Behind a drying cabinet's frame stands a hot metal housing at about 70 °C, with mains leads and a thermal cut-out on its back. Design the outer skin that keeps hands off it.

Datum: the centre of the housing's back, seen from behind.
- The housing is 269.5 mm wide and 479 mm high and stands 12 mm out of the frame. A sealant bead 6 mm wide runs round it on the frame.
- Four M4 standoffs end 14.5 mm behind the housing, 107 mm to each side and 150 mm up and down.
- The cut-out's reset button, 5 mm thick, lies 85 mm up and ends 17 mm behind the housing. It must be pressed from outside.
- A 10 mm foam mat has to fit inside, against the skin. It has two round windows of 60 mm, one at the cut-out and one where the leads leave the housing, 190 mm below the datum.
- No outer surface above 45 °C.
- Keep clear of the inlet panel, which starts 262 mm below the datum, and within 75 mm of the frame.
- It must be earthed, and come off with hand tools.
- 600 a year; no welding.

The skin must stay cool, so it touches the hot housing only through the four standoffs. Their 14.5 mm holds the 10 mm foam and 4.5 mm of air. I estimate about 34 °C on the outside. The screws and the reset button sit on direct heat paths and need a test.

It is a shallow pan of 1.5 mm aluminium 5052, laser cut, folded on four sides and powder coated. The corners stay open by 0.5 mm, as this skin seals nothing and needs no weld.

At 288 x 498 mm it clears the housing's sides by about 8 mm, which also passes the 6 mm sealant bead. Its sides are 27 mm deep and end 1 mm short of the frame, so the pan seats on its standoffs and not on its rim.

The four screw holes are 5 mm, which gives the M4 screws 1 mm of play to find the standoffs. An 8 mm hole leaves 1.5 mm round the reset button, whose tip stands 1 mm proud. A 4 mm hole takes the earth stud, inside the mat's lower window. The stud is pressed in before coating, and its thread and the sheet round it inside are masked, so that the earth lead's ring sits on bare metal.

The part in CadQuery (millimetres):

```python
"""Rear cover. Outer skin, 8 clear of the housing's sides; the cut-out's reset button stands through it.

The origin is the centre of the skin's outer face, 16 behind the housing's back.
z points to the frame, y up, and x to the left as seen from behind.
"""

import math

import cadquery as cq

DEPTH = 370
SHEET, BEND_R, SEAM = 1.5, 1.5, 0.5
BEND = SHEET + BEND_R
M4_CLEAR = 4.5
STUD_D = 4
REAR_Y = 329
WALL_SCREW_X = 107
SPACER_L = 50
HOUSING_Y = REAR_Y + 2 * SHEET + SPACER_L
COVER_W, COVER_H, COVER_STANDOFF, COVER_SCREW_PITCH, RESET_HOLE = 288, 498, 16, 300, 8
COVER_Y = HOUSING_Y + COVER_STANDOFF
COVER_D = COVER_Y - DEPTH - 1
HEATER_R = 85
CUTOUT_AT = (0, HEATER_R)
COVER_EARTH = (-20, -200)


def flange(out, width, height, leg):
    """A 90 degree fold whose outer face stands at x = out; the leg may be wider than the bend."""
    x = out - BEND
    s = math.sqrt(0.5)
    fold = (
        cq.Workplane("XZ")
        .moveTo(x, 0)
        .threePointArc((x + BEND * s, BEND - BEND * s), (out, BEND))
        .lineTo(out - SHEET, BEND)
        .threePointArc((x + BEND_R * s, BEND - BEND_R * s), (x, SHEET))
        .close()
        .extrude(width / 2, both=True)
    )
    upright = (
        cq.Workplane("XY")
        .box(SHEET, leg, height - BEND, centered=(False, True, False))
        .translate((out - SHEET, 0, BEND))
    )
    return fold.union(upright)


def pan(width, height, depth):
    face_w, face_h = width - 2 * BEND, height - 2 * BEND
    folded = cq.Workplane("XY").box(face_w, face_h, SHEET, centered=(True, True, False))
    side = flange(width / 2, face_h, depth, height)
    end = flange(height / 2, face_w, depth, width - 2 * (SHEET + SEAM))
    for fold, angle in ((side, 0), (side, 180), (end, 90), (end, 270)):
        folded = folded.union(fold.rotate((0, 0, 0), (0, 0, 1), angle))
    return folded


cover = (
    pan(COVER_W, COVER_H, COVER_D)
    .rarray(2 * WALL_SCREW_X, COVER_SCREW_PITCH, 2, 2)
    .circle((M4_CLEAR + 0.5) / 2)
    .cutBlind(SHEET)
    .pushPoints([CUTOUT_AT])
    .circle(RESET_HOLE / 2)
    .cutBlind(SHEET)
    .pushPoints([COVER_EARTH])
    .circle(STUD_D / 2)
    .cutBlind(SHEET)
)

result = cover
```
